Air has to pass from a robot vacuum's moving brush housing into its dust bin without leaking. The housing's wall, 1.8 mm thick, has a window 46 wide and 12 high with 3 mm corners. The bin's wall faces it at a distance of 4.8 mm, with a window of 43 x 10.5 mm; that wall ends 8 mm below the middle of the housing's window. As the housing rises, the gap shrinks by 1.8 mm and the joint's bin end is carried up 0.8; as it sinks, the gap grows by 0.7 and that end is carried down 0.35. These figures hold at the window's middle: the housing turns 5 degrees up and 2 down, about an axis 20 mm below that middle and 15 mm from the housing's wall, on the bin's side. The bin is lifted out upward for emptying. Suction reaches 40 kPa, and the air carries grit. One is needed per robot, 200,000 a year.

The joint must follow a moving housing and let the bin slide past, so it is fixed on one side only and touches a fixed frame, between housing and bin, with a soft lip. Liquid silicone stays supple and springs back.

A spigot 0.3 mm larger than the window presses into it, up to a flange 1.2 mm thick. From there a skirt about 1 mm thick flares at 20 degrees. It stands 6.2 mm high, so it is squeezed by 1.4 mm at rest and, when the housing is up, by 2.4 mm along the bottom and 4 mm along the top, where it lies almost flat. The flare lets it splay without buckling, and outside air pushes it onto the frame when the fan runs.

A skirt 5.2 mm high that bore on the bin itself would leak in three places. With the housing fully down, its lip would be 0.3 mm short at the middle and 0.6 mm along the top; suction could not close that, as straightening the skirt would gain at most 0.26 mm. Along the bottom, its inner edge would be 7.65 mm below the middle, on only 0.35 mm of the bin's wall; the squeeze at rest would spread it about 0.8 mm further, off the wall's end, and with the housing fully down it would have no wall either. Along the top, the bin would turn the lip downward as it is lowered: that skirt would be 4.26 mm long on the slant, with only 3.6 mm between flange and bin, so it could not swing back up and would stay caught in the bin's window.

So the skirt stands 6.2 mm high, which keeps 0.4 mm of squeeze along the top with the housing fully down. A longer lip would be caught all the more, so it bears on a fixed frame instead of the bin.

The frame is asked of the chassis's designer. It is 2 mm thick and has a window like the bin's, and its face stands 4.8 mm from the housing's wall, where the brief has the bin. It is pushed straight onto the lip from the bin's side, once the housing is in, and screwed to the chassis; the floor is open below the joint, so its feet run about 25 mm back under the bin. It must reach 12 mm below the middle, as the lip lands about 10 mm below it, 14 mm above, as the lip reaches 12.5 mm when the housing is up, and 30 mm to each side.

The bin's designer is asked to set the bin's wall back by 4 mm, from its lower end to 15 mm above the middle, and the air shaft behind it by as much, so that the shaft stays as wide. The bin's filter ends close behind the same wall, 25 to 34 mm to one side of the middle, where the frame still reaches. So it must be 4 mm narrower at that end, 41.4 mm instead of 45.4, and the bin's outlet window must end 3 mm sooner, level with the fan duct's, so that the filter's gasket still surrounds it. All this makes room for the frame and for a foam gasket on its back, 3 mm thick and squeezed to 2, which the bin can slide past. The joint is drawn for this frame, and leaks without it. All three places and the gasket still need a leak test, with the bin freshly lowered.

CAD program (CadQuery, mm):

```python
"""Bellows. Along z, from the brush housing back to the fixed frame before the bin; the origin is the middle of the housing's window, on the wall's outer face."""

import cadquery as cq

THIN = 1.8
THROAT = (-6, 40, 31, 43)  # the housing's window, across and up in the robot; only its size counts here

t0, t1, z0, z1 = THROAT


def ring(g):
    return cq.Sketch().rect(t1 - t0 + 2 * g, z1 - z0 + 2 * g).vertices().fillet(3 + g)


frame = cq.Plane(origin=(0, 0, 6.2), xDir=(1, 0, 0), normal=(0, 0, -1))

collar = cq.Workplane("XY", origin=(0, 0, -THIN)).placeSketch(ring(0.15)).extrude(THIN)
flange = cq.Workplane("XY").placeSketch(ring(1.4)).extrude(1.2)
funnel = cq.Workplane(frame).placeSketch(ring(3.1)).extrude(5, taper=20)  # high enough to reach the frame with the housing fully down

passage = cq.Workplane("XY", origin=(0, 0, -THIN)).placeSketch(ring(-1.1)).extrude(THIN + 1.2)
mouth = cq.Workplane(frame).placeSketch(ring(2)).extrude(5, taper=20)

bellows = collar.union(flange).union(funnel).cut(passage).cut(mouth)

result = bellows
```
